This part closes the rear of a small brushed motor, insulates its two terminals and carries an encoder. It sits in a 26.8 mm bore, 1.3 mm deep, whose floor is the datum; the housing's rim is staked over it at four places, each 4 mm wide and 0.5 mm deep. Terminals 2.4 by 0.5 mm pass through 8 mm to either side of the axis and 8 mm above it, each with a shoulder 1.2 mm wider toward the middle. The encoder's 12.5 mm neck seats 2.8 mm behind the datum. Its two M1.6 screws, on an 8.8 mm circle in the vertical plane, reach 3.3 mm further forward. A 3 mm shaft passes through. The sprung brushes must be held apart from outside while the cap goes on, yet no dust may escape afterwards. We need 2,000 a year.

Insulation, bosses and slots in one piece justify a mould at this volume. Glass-filled, flame-retardant PBT is stiff and insulates the terminals.

The cap is 26.6 mm across and 3.3 mm deep, hollowed to leave a 1.8 mm end wall and a 1.6 mm side wall. Four flats, 0.4 mm deep, end in ledges that take the staked rim and stop the cap from turning.

Solid pads remain round the terminals. Their slots widen on the inside for the shoulders, so the terminals cannot pull out.

The screw bosses are 3.6 mm across with 1 degree of draft. They reach 0.5 mm in front of the datum, giving the screws their full 3.3 mm of thread.

Two slots, 3.4 by 1 mm, admit pins that spread the brushes. They lie inside the 12.7 mm encoder recess, so the neck covers them afterwards. The shaft's hole, at 3.6 mm, leaves 0.3 mm round the shaft, and the neck has a 4 mm hole there. Brush dust, which conducts, would pass through into the encoder, so a soft felt washer closes the gap. It is 5 mm across and 1 mm thick, in a pocket 0.8 mm deep, and the neck squeezes it by the other 0.2 mm. Its 2.6 mm bore is 0.2 mm tight all round on the shaft; the cap's play in the housing lets it sit only 0.1 mm off centre, so the felt touches the whole way round. It is slid over the shaft when the spreading pins are out, before the encoder goes on. The pocket leaves 0.5 mm of end wall under the felt, and about as much between it and the pins' slots. All openings run along the mould's pull, without undercuts.

The model, in build123d:

```python
"""Brush cap."""

from build123d import *

EDGE = 0.3
LOOSE = 0.2  # play round the encoder's neck, on the diameter
M1_6 = 1.6
CAP_D, CAP_PROUD, CAP_FLAT, STAKES = 26.6, 2, 0.4, 4
PANEL_W, PANEL_L, PANEL_SUNK, PANEL_AT = 2.4, 4, 0.3, (8.3, 1.2)
CAP_SUNK, CAP_WALL, CAP_BORE, CAP_HOLE, CAP_RECESS = 1.3, 1.8, 23.4, 3.6, 0.5
STAKE_T = 0.5
FELT_D, FELT_ROOM = 5, 0.8  # pocket for a felt washer, 2.6 x 5 x 1, that keeps the brush dust in
SPREADER_L, SPREADER_W, SPREADER_AT = 3.4, 1, (3.9, 2.2)
BOSS_D, BOSS_L, ENCODER_PCD, PAD_WALL, CAP_FILLET, DRAFT = 3.6, 2, 8.8, 1.2, 0.5, 1
TERMINAL_OFF, TERMINAL_W, TERMINAL_T = 8, 2.4, 0.5
TERMINAL_JOG = 1.2
JOG_L = 1.8
CAP_L = CAP_SUNK + CAP_PROUD
FOOT_TOP = TERMINAL_OFF - TERMINAL_T / 2
NECK_D = 12.5
LOW = (Align.CENTER, Align.CENTER, Align.MIN)
CUT = Mode.SUBTRACT


def round_step(d, z0, z1, mode=Mode.ADD):
    """A turned diameter, or a bore, from z0 to z1."""
    with Locations((0, 0, z0)):
        Cylinder(d / 2, z1 - z0, align=LOW, mode=mode)


boss_hole = M1_6

slots = [(side * TERMINAL_OFF, TERMINAL_OFF) for side in (-1, 1)]
pad_edge = TERMINAL_OFF - TERMINAL_W / 2 - TERMINAL_JOG - PAD_WALL
jogs = [(side * (TERMINAL_OFF - TERMINAL_JOG / 2), TERMINAL_OFF) for side in (-1, 1)]
with BuildPart() as p:
    round_step(CAP_D, 0, CAP_L)
    with BuildSketch(Plane.XY.offset(CAP_SUNK - STAKE_T)):  # flats, with a ledge for each stake
        with PolarLocations(CAP_D / 2, STAKES, -90):
            Rectangle(2 * CAP_FLAT, CAP_D / 2)
    extrude(amount=CAP_L, mode=CUT)
    fillet(p.edges().group_by(Axis.Z)[-1], EDGE)
    with BuildSketch() as hollow:  # the hollow leaves a pad round each terminal
        Circle(CAP_BORE / 2)
        with Locations((0, FOOT_TOP - PAD_WALL)), GridLocations(2 * pad_edge + CAP_D, 0, 2, 1):
            Rectangle(CAP_D, CAP_D, align=(Align.CENTER, Align.MIN), mode=CUT)
        fillet([v for v in hollow.vertices() if v.Y > 1], CAP_FILLET + EDGE)
    extrude(amount=CAP_L - CAP_WALL, mode=CUT)
    with BuildSketch(Plane.XY.offset(CAP_L - CAP_WALL)):
        with PolarLocations(ENCODER_PCD / 2, 2, 90):
            Circle(BOSS_D / 2)
    extrude(amount=-BOSS_L, taper=DRAFT)
    fillet([e for e in p.edges() if abs(e.center().Z - CAP_L + CAP_WALL) < 1e-3], CAP_FILLET)
    round_step(NECK_D + LOOSE, CAP_L - CAP_RECESS, CAP_L, CUT)
    round_step(FELT_D, CAP_L - CAP_RECESS - FELT_ROOM, CAP_L, CUT)
    with Locations((0, PANEL_AT[1], CAP_L)), GridLocations(2 * PANEL_AT[0], 0, 2, 1):
        Box(PANEL_W, PANEL_L, 2 * PANEL_SUNK, mode=CUT)
    Hole(CAP_HOLE / 2)
    with PolarLocations(ENCODER_PCD / 2, 2, 90):
        Hole(boss_hole / 2)
    with BuildSketch():  # two pins enter between the shaft and the brushes' springs and slide outward to lift the brushes; the encoder covers the slots
        with Locations((0, SPREADER_AT[1])), GridLocations(2 * SPREADER_AT[0], 0, 2, 1):
            SlotOverall(SPREADER_L, SPREADER_W)
    extrude(amount=CAP_L, mode=CUT)
    with Locations(slots):
        Box(TERMINAL_W, TERMINAL_T, CAP_L, align=LOW, mode=CUT)
    with Locations(jogs):
        Box(TERMINAL_W + TERMINAL_JOG, TERMINAL_T, JOG_L, align=LOW, mode=CUT)

result = p.part
```
